To set a robot's swing to zero, the fitter first turns it by eye until a tab on the turret points at a fixed mark. We need that mark.

It stands on a milled pad on the robot's base. Take the pad's centre as datum, with x toward the turning axis. Two M8 threads lie at x = -24 and -4 mm. The pad is 74 mm long in x and 34 mm wide. The tab is 60 mm wide; its tip sweeps past at x = 46 mm, with its underside 71 mm above the pad. The mark must reach the tab's height and must never touch it.

People step on the base: allow 1 kN sideways at the top. Wet glaze dust settles everywhere. One per robot, 200 a year.

A boot is the real load here, so the mark is a stout L and not a sheet pointer. I mill it from S235 flat bar, 30 mm wide, then tumble and paint it.

The post is 78 mm high, 7 mm above the tab's underside, so the two can be lined up by eye. Its front face lies at x = 36 mm, about 10 mm short of the tab's tip.

The post is 22 mm thick. With 1 kN at its top, 60 mm above the foot, it sees 60,000/(30 x 22²/6) = 25 MPa. A 6 mm radius eases the inside corner. The foot is 72 mm long and 18 mm thick. Both M8 screws pass through it behind the post, and their heads stay 5 mm clear of the radius, so a straight key reaches them.

The model, in build123d:

```python
"""Zero post."""

import math
from collections import namedtuple
from build123d import *

Holes = namedtuple("Holes", "what places d depth kind pitch", defaults=("plain", None))  # kind: plain, pointed, counterbore, reamed, tapped, or tapped through
PITCH = {3: 0.5, 4: 0.7, 5: 0.8, 6: 1, 8: 1.25, 10: 1.5, 12: 1.75, 16: 2, 20: 2.5}
CLEAR = {3: 3.4, 4: 4.5, 5: 5.5, 6: 6.6, 8: 9, 10: 11, 12: 13.5, 16: 17.5, 20: 22}
DRILL_POINT = 0.6  # the slope of a cone of 118 degrees
ZERO_POST = (72, 30, 18, 22, 78)
ZERO_POST_SCREWS = [(-24, 0), (-4, 0)]


def turned(profile):
    """A solid of revolution about z, from (radius, z) corners."""
    with BuildPart() as part:
        with BuildSketch(Plane.XZ):
            Polygon(*profile, align=None)
        revolve(axis=Axis.Z)
    return part.part


def tap_drill(holes):
    """Core diameter and drilled depth of a threaded hole."""
    pitch = holes.pitch or PITCH[holes.d]
    return round(holes.d - pitch, 1), holes.depth + math.ceil(2 * pitch)


def drill(*patterns):
    """Cuts patterns of holes in the part that is being built."""
    for holes in patterns:
        r, deep = holes.d / 2, holes.depth
        if holes.kind == "tapped":
            core, drilled = tap_drill(holes)
            profile = [(r, 1), (r, -deep), (core / 2, -deep), (core / 2, -drilled)]
        elif holes.kind == "reamed":
            profile = [(r + 0.5, 1), (r + 0.5, 0), (r, -0.5), (r, -deep)]
        elif holes.kind == "pointed":
            profile = [(r, 1), (r, -deep), (1, -deep - DRILL_POINT * (r - 1))]
        else:
            profile = [(r, 1), (r, -deep)]
        tool = turned([(0, 1), *profile, (0, profile[-1][1])])
        with Locations(*holes.places):
            add(tool, mode=Mode.SUBTRACT)


ZERO_POST_HOLES = Holes("screws", [Pos(*p, ZERO_POST[2]) for p in ZERO_POST_SCREWS], CLEAR[8], ZERO_POST[2] + 4)

long, wide, foot, post, high = ZERO_POST
with BuildPart() as bracket:
    with BuildSketch(Plane.XZ) as profile:
        Polygon((-long / 2, 0), (long / 2, 0), (long / 2, high), (long / 2 - post, high), (long / 2 - post, foot), (-long / 2, foot), align=None)
        fillet([v for v in profile.vertices() if (round(v.X), round(v.Y)) == (long / 2 - post, foot)], 6)
    extrude(amount=wide / 2, both=True)
    drill(ZERO_POST_HOLES)

result = bracket.part
```
